What the user's horn sits on: the output shaft of a waterproof servo. In mm from its lower end, going up.

- 0 to 0.8: runs in a reamed 2.8 hole.
- 0.8 to 3.75: carries a gear with a 3.9 +0.025/0 hole and two flats 3.0 apart. The gear goes on from below and must clamp the bearing.
- 3.75 to 5.75: ball bearing, bore 4, inner ring 5 outside. From there out to 7 mm across, everything in it stands 0.15 back from its faces.
- About 6.45: a 6 x 0.8 O-ring seals on the shaft, which leaves the case at 7.65 through a 6.2 hole.
- 8.45 to 11.35: standard 25-tooth spline, 5.9 across, with an M3 horn screw.
- From below, a sensor's 1.3 shaft enters to 3.25. Its end has flats 1.0 apart and a slit that lets it spring. It must follow without lash, yet take no side load.
- 0.39 N m and 39 N sideways at the horn; fresh water and mud outside. 200,000 a year.

The upper end lives in water and the O-ring needs a smooth land, so I choose 316 stainless. It isn't hardened, but it is strong enough: counting only the 3 mm round inside the flats, 390 N mm gives about 75 MPa.

Spline, flats and socket are awkward to cut, so they are metal injection moulded; the running diameters are then turned from both ends and the M3 thread is tapped 4 mm deep.

Diameters grow upward: journal 2.77, stem 3.95, bearing seat 4, seal land 6 mm. Bearing and gear therefore slide on from below, and the land's shoulder is what the gear clamps the bearing against. The stem, turned to h7, is 0.013 to 0.05 mm tight in the gear, and its flats carry the torque.

The socket is round, 1.38 mm, for most of its depth, which leaves the sensor's shaft 0.08 mm of play. Only near the top do two ramps lead its slit end between flats 0.97 mm apart, which spring it together by 0.03 mm and take out the lash.

The model, in build123d:

```python
"""Output shaft, modelled with its lower end at z = 0.

The heights named _Z, _TOP or TIP count from the servo's underside, where that end lies at PLATE_Z = 18.55.
"""

import math
from build123d import *

DECK_TOP = 14.7
STAGES = [(0.3, 7, 30, 0.8), (0.3, 8, 30, 0.8), (0.3, 8, 30, 1.2), (0.3, 8, 30, 2.7)]
GEAR_GAP = 0.3
PRESS = 0.02
STEM_PRESS = 0.05
SLIP = 0.03  # play of the journal in its hole
BREAK, LEAD_IN = 0.1, 0.25  # small chamfers; length of the stem's lead-in for the gear
*WHEEL_Z, PLATE_Z = (DECK_TOP + GEAR_GAP * (k + 0.5) + sum(stage[3] for stage in STAGES[:k]) for k in range(4))
PLATE_T = 0.8
PLATE_TOP = PLATE_Z + PLATE_T
JOURNAL_D = 2.8
POT_SHAFT_D = 1.3
POT_SHAFT_FLATS = 1
POT_GRIP = 0.03
SPLINE_D, SPLINE_ROOT_D, SPLINE_TEETH = 5.9, 5.35, 25  # standard 25T servo spline
SPLINE_Z, TIP, TIP_CHAMFER = 27, 29.9, 0.45
NECK_D, NECK_W = 5.2, 0.3
LAND_D = 6
HORN_THREAD, HORN_PITCH, HORN_SINK_D = 3, 0.5, 3.5  # M3 horn screw
HORN_THREAD_L, HORN_DRILL_L = 4, 5.2
HUB_UNDER = 0.1
HUB_OVER = 0.15
GEAR_Z = PLATE_TOP + HUB_UNDER
GEAR_TOP = GEAR_Z + STAGES[3][3]
STEM_D, STEM_FLATS = 3.9, 3  # the gear's hole
BEARING_BORE = 4
BEARING_W = 2
BEARING_Z = GEAR_TOP + HUB_OVER
BEARING_TOP = BEARING_Z + BEARING_W
STEM_Z = (GEAR_Z, BEARING_Z + BREAK)
SOCKET_D = POT_SHAFT_D + 0.08  # the play keeps the output's tilt off the sensor's shaft
SOCKET_ROUND, SOCKET_FLATS, SOCKET_DEPTH = 2.1, 2.5, 3.5  # where its round part ends, its flats begin and its floor lies
UP = (Align.CENTER, Align.CENTER, Align.MIN)


def level(z):
    return Plane.XY.offset(z)


def polar(radius, degrees):
    return radius * math.cos(math.radians(degrees)), radius * math.sin(math.radians(degrees))


def spline_points():
    """The corners of the spline's section: vee teeth with small lands."""
    pitch = 360 / SPLINE_TEETH
    tooth = [(SPLINE_ROOT_D, -0.42), (SPLINE_D, -0.12), (SPLINE_D, 0.12), (SPLINE_ROOT_D, 0.42)]
    return [polar(d / 2, (k + part) * pitch) for k in range(SPLINE_TEETH) for d, part in tooth]


def shaft_profile():
    """Radius and height of the output shaft's outside, from its lower end up: journal, stem, bearing seat, seal land, neck and spline."""
    journal, stem, seat, land, neck, spline = (JOURNAL_D - SLIP) / 2, (STEM_D + STEM_PRESS) / 2, BEARING_BORE / 2, LAND_D / 2, NECK_D / 2, SPLINE_D / 2
    neck_z = SPLINE_Z - NECK_W
    points = [(journal - BREAK, PLATE_Z), (journal, PLATE_Z + BREAK), (journal, STEM_Z[0]), (stem - BREAK, STEM_Z[0]), (stem, STEM_Z[0] + LEAD_IN), (stem, STEM_Z[1]),
              (seat, STEM_Z[1] + BREAK), (seat, BEARING_TOP), (land, BEARING_TOP), (land, neck_z - (land - neck)), (neck, neck_z), (neck, SPLINE_Z),
              (spline, SPLINE_Z + spline - neck), (spline, TIP - TIP_CHAMFER), (spline - TIP_CHAMFER, TIP)]
    return [(r, z - PLATE_Z) for r, z in points]


def stem_flats():
    """What the two flats, through which the gear drives the shaft, take off the stem."""
    with BuildPart() as flats:
        with GridLocations(0, STEM_FLATS + PRESS + STEM_D, 1, 2):
            Box(2 * STEM_D, STEM_D, STEM_Z[1] - PLATE_Z, align=UP)
    return flats.part


def sensor_socket(start=0):
    """The room for the sensor's shaft: round, then two ramps that lead its slit end in between the flats."""
    radius, flat = SOCKET_D / 2, (POT_SHAFT_FLATS - POT_GRIP) / 2
    with BuildPart() as socket:
        with BuildSketch(Plane.YZ):
            Polygon((0, start), (radius + BREAK, start), (radius + BREAK, SOCKET_ROUND), (flat, SOCKET_FLATS), (flat, SOCKET_DEPTH), (0, SOCKET_DEPTH), align=None)
            mirror(about=Plane.YZ)
        extrude(amount=POT_SHAFT_D, both=True)
        Cylinder(radius, 4 * SOCKET_DEPTH, mode=Mode.INTERSECT)
    return socket.part


length = TIP - PLATE_Z
core = (HORN_THREAD - HORN_PITCH) / 2
point = math.tan(math.radians(31))  # a drill's cone
with BuildPart() as shaft:
    with BuildSketch(Plane.XZ):
        Polygon((0, 0), *shaft_profile(), (0, length), align=None)
    revolve(axis=Axis.Z)
    with BuildSketch(level(SPLINE_Z - PLATE_Z)):
        Circle(LAND_D)
        Polygon(*spline_points(), align=None, mode=Mode.SUBTRACT)
    extrude(amount=TIP - SPLINE_Z, mode=Mode.SUBTRACT)
    # countersunk thread for the horn screw
    with BuildSketch(Plane.XZ.shift_origin((0, 0, length))):
        Polygon((0, 0), (0, -HORN_DRILL_L - core * point), (core, -HORN_DRILL_L), (core, -HORN_THREAD_L), (HORN_THREAD / 2, -HORN_THREAD_L),
                (HORN_THREAD / 2, (HORN_THREAD - HORN_SINK_D) / 2), (HORN_SINK_D / 2, 0), align=None)
    revolve(axis=Axis.Z, mode=Mode.SUBTRACT)
    # flats for the gear, and the socket for the sensor's shaft with its lead-in
    add([stem_flats(), sensor_socket()], mode=Mode.SUBTRACT)
    Cone(SOCKET_D / 2 + BREAK, SOCKET_D / 2, BREAK, align=UP, mode=Mode.SUBTRACT)

result = shaft.part
```
